Two of these, face to face, form a collar round a ceramic jar's neck and carry the lid's hinge and latch. We need 100,000 a year.

Datum: jar axis, mid-height of the neck; x towards the latch, y sideways.
- Neck: 73.5 mm diameter, 6.2 mm high with rounded corners, under a 79 mm bead. The joined pair is sprung over that bead, then bears up against it.
- Latch side: a 2.5 mm rivet at x = 56.5 carries the lever, whose cheeks are 11.2 apart inside. A spacer pin, 8.3 long with 2.5 mm tenons, sits between the halves at x = 47.
- Hinge side: 2.2 mm wire hooks turn at x = −51.5. A 0.9 mm tie plate at x = −41 holds the halves with their centres at y = ±11.3, and must not slide off.

Upward pull, shared by the pair: 130 N at the hinge, 90 N at the latch. Damp kitchen.

The collar must spring open over the bead and then hold its shape, so I use hard 301 spring strip, 1.21 × 5.6 mm. It is pierced and bent in a progressive die and wrapped round a mandrel.

One shape serves both sides, because the second half is the first turned over. The ring has the neck's 36.75 mm radius. Hard strip needs wide bends, so lug and ear turn out on 4.9 mm inside radii, with 1.3 mm flats before the ring.

Holes are 2.6 mm for rivet and tenon and 2.4 mm for the hook. Nicks 1.5 wide and 0.5 deep in both edges of the ear lock the tie plate. There, 65 N × 10.5 mm on 1.21 × 4.6 mm gives 160 MPa. The bend next to the ring is twisted as well, and is to be tested. The ends are rounded to the strip's half width.

The part in FreeCAD (millimetres):

```python
"""Band half."""

import FreeCAD as App
import Part
from FreeCAD import Vector
from math import asin, atan, atan2, cos, degrees, hypot, radians, sin, sqrt, tan

JAR_R = 40
NECK_R = 36.75
BAND_W = 5.6
BAND_T = 1.21
HINGE_X, PIVOT_X = -51.5, 56.5
EAR_PAST, LUG_PAST = 1.25, 0.75  # from each hole to the centre of the round end
EAR_Y, LUGS_W = 11.3, 10.7
BAND_BEND, BAND_FLAT = 4.9, 1.3  # hard strip needs wide bends, and a flat between them
TIE_X = -40.5
TIE_T = 0.91
NICK_W, NICK_DEPTH = 1.5, 0.5  # in both edges of each ear, for the tie plate
RIVET_HEAD = 4
RIVET_HOLE = 2.6
HINGE_HOLE = 2.4
LEVER_LEAN = 26
LEVER_BACK = 7
CHEEK_KNEE = 10.5
CHEEK_END = 24.5
CHEEK_H, CHEEK_LOW = 13.6, 2.6  # a folded cheek ends in a step, not a blend
CHEEK_R = 24


def polar(r, angle):
    return Vector(r * cos(radians(angle)), r * sin(radians(angle)), 0)


BAND_R, BAND_KNEE, LUG_Y = NECK_R + BAND_T / 2, BAND_BEND + BAND_T / 2, (LUGS_W - BAND_T) / 2


def run_out(y):
    """Where the band turns out into a leg at y: the angle at which its ring ends, and the x at which the leg starts."""
    reach = BAND_R + BAND_KNEE
    angle = asin((y + BAND_KNEE) / hypot(reach, BAND_FLAT)) + atan(BAND_FLAT / reach)
    return degrees(angle), reach * cos(angle) + BAND_FLAT * sin(angle)


(LUG_A, LUG_X), (EAR_A, EAR_X) = run_out(LUG_Y), run_out(EAR_Y)
CHEEK_HUB = Vector(
    CHEEK_KNEE - CHEEK_R * tan(atan2(CHEEK_H - CHEEK_LOW, CHEEK_END - CHEEK_KNEE) / 2),
    CHEEK_H - CHEEK_R - LEVER_BACK,
    0,
)
HUB_ALONG = CHEEK_HUB.dot(polar(1, 90 - LEVER_LEAN))
STOP_X = PIVOT_X - HUB_ALONG - sqrt(HUB_ALONG**2 - CHEEK_HUB.Length**2 + (CHEEK_R + RIVET_HEAD / 2) ** 2)


def band_side(d):
    """The corners of the band's line and the middles of its bends, d outside its middle, from the lug's end to the ear's."""
    lug_hub = Vector(LUG_X, LUG_Y + BAND_KNEE, 0)
    ear_hub = Vector(-EAR_X, EAR_Y + BAND_KNEE, 0)
    return [
        Vector(PIVOT_X + LUG_PAST, LUG_Y + d, 0),
        Vector(LUG_X, LUG_Y + d, 0),
        lug_hub - polar(BAND_KNEE - d, (90 + LUG_A) / 2),
        lug_hub - polar(BAND_KNEE - d, LUG_A),
        polar(BAND_R + d, LUG_A),
        polar(BAND_R + d, (LUG_A + 180 - EAR_A) / 2),
        polar(BAND_R + d, 180 - EAR_A),
        ear_hub - polar(BAND_KNEE - d, 180 - EAR_A),
        ear_hub - polar(BAND_KNEE - d, (180 - EAR_A + 90) / 2),
        Vector(-EAR_X, EAR_Y + d, 0),
        Vector(HINGE_X - EAR_PAST, EAR_Y + d, 0),
    ]


def draw_side(points):
    """Lines and tangent arcs by turns, from the first point to the last."""
    edges = []
    for start, flat_end, bend_mid, bend_end in zip(points[::3], points[1::3], points[2::3], points[3::3]):
        edges.append(Part.makeLine(start, flat_end))
        edges.append(Part.Arc(flat_end, bend_mid, bend_end).toShape())
    edges.append(Part.makeLine(points[-2], points[-1]))
    return edges


outer = band_side(BAND_T / 2)
inner = band_side(-BAND_T / 2)[::-1]
outline = draw_side(outer) + [Part.makeLine(outer[-1], inner[0])]
outline += draw_side(inner) + [Part.makeLine(inner[-1], outer[0])]
band = Part.Face(Part.Wire(outline)).extrude(Vector(0, 0, BAND_W))
band.translate(Vector(0, 0, -BAND_W / 2))

round_ends = []
for x, y, side in ((PIVOT_X + LUG_PAST, LUG_Y, 1), (HINGE_X - EAR_PAST, EAR_Y, -1)):
    bottom = Vector(x, y - BAND_T / 2, -BAND_W / 2)
    tip = Vector(x + side * BAND_W / 2, y - BAND_T / 2, 0)
    top = Vector(x, y - BAND_T / 2, BAND_W / 2)
    half_disc = Part.Wire([Part.Arc(bottom, tip, top).toShape(), Part.makeLine(top, bottom)])
    round_ends.append(Part.Face(half_disc).extrude(Vector(0, BAND_T, 0)))
band = band.multiFuse(round_ends).removeSplitter()

cutters = [
    Part.makeCylinder(d / 2, JAR_R, Vector(x, 0, 0), Vector(0, 1, 0))
    for x, d in ((PIVOT_X, RIVET_HOLE), (STOP_X, RIVET_HOLE), (HINGE_X, HINGE_HOLE))
]
for z in (-BAND_W / 2, BAND_W / 2):
    corner = Vector(TIE_X - TIE_T / 2 - NICK_W / 2, 0, z - NICK_DEPTH)
    cutters.append(Part.makeBox(NICK_W, JAR_R, 2 * NICK_DEPTH, corner))
band = band.cut(cutters)

result = band
Part.show(result)
```
